Screws a balance's pan to the cup that carries it. Datum: the cup's mouth, on which the pan's flat underside rests.

- Cup: plastic, with an internal thread M52 × 1.5, 11 mm deep from the mouth.
- Loose balancing discs lie in the cup, their top 14 mm below the mouth. They must not be touched.
- Pan: stainless 304, 1 mm thick, flat in the middle. Its upper side must stay smooth, with no hole or screw head.
- Load: 26 N at the pan's edge, 76 mm from the centre.
- Wet salts may creep under the pan.
- 10,000 a year. The pan is screwed on by hand, and the plastic thread must not be damaged at the start.

With no hole allowed in the pan, the joint has to be a weld from below, so this is a ring of the same stainless 304.

It is turned and parted off from tube with a 45 mm bore, which needs no boring. The wall is 3.5 mm, and about 2.6 mm of it remains under the thread.

The ring is 8 mm high. That gives about five turns in the cup and ends 6 mm above the balancing discs. A 1 mm chamfer at the lower edge leads it into the plastic thread.

The load is small. At the pan's edge, 26 N tips it about the cup's rim with a lever of 47.5 mm, and the far side of the thread, 54.5 mm away, holds it with 23 N.

The part in OpenSCAD (millimetres):

```openscad
// Pan boss.

$fn = 192;

BOSS_M = 52;
BOSS_BORE = 45;
BOSS_H = 8;
CHAMFER = 1;

eps = 0.01;

difference() {
    translate([0, 0, -BOSS_H]) {
        cylinder(h = CHAMFER, r1 = BOSS_M / 2 - CHAMFER, r2 = BOSS_M / 2);
        translate([0, 0, CHAMFER])
            cylinder(h = BOSS_H - CHAMFER, d = BOSS_M);
    }
    translate([0, 0, -BOSS_H - eps])
        cylinder(h = BOSS_H + 2 * eps, d = BOSS_BORE);
}
```
